An air cylinder needs a field on its top face where its size and highest pressure can be marked and read for years, through oil mist, wiping and temperatures up to 60 °C. The face is anodised aluminium and flat for 33 mm across the stroke; along the stroke, two air fittings up to 16 mm across their corners stand 41.5 mm apart between centres, and the field must fit between them. It carries no load, and 4,000 are needed a year.

The fittings leave 41.5 − 16 = 25.5 mm along the stroke, and the flat gives 33 mm across it. A rectangle of 26 x 16 mm fits with room to place it by hand.

I choose adhesive polyester film, 0.1 mm thick. It stands oil and wiping better than paper and adds almost nothing to the height. A steel-rule die cuts the outline from strip. The corners have a 0.6 mm radius, because a sharp corner is where a label starts to peel. It leaves the die blank, ready for marking.

The part in FreeCAD (millimetres):

```python
"""Label."""

import FreeCAD as App
import Part
from FreeCAD import Vector

LABEL_W, LABEL_H, LABEL_T, LABEL_R = 26, 16, 0.1, 0.6

label = Part.makeBox(LABEL_W, LABEL_H, LABEL_T, Vector(-LABEL_W / 2, -LABEL_H / 2, 0))

# Round the four upright corners
corners = [
    e for e in label.Edges
    if e.BoundBox.XLength < 0.01 and e.BoundBox.YLength < 0.01
]
label = label.makeFillet(LABEL_R, corners)

result = label
Part.show(result)
```
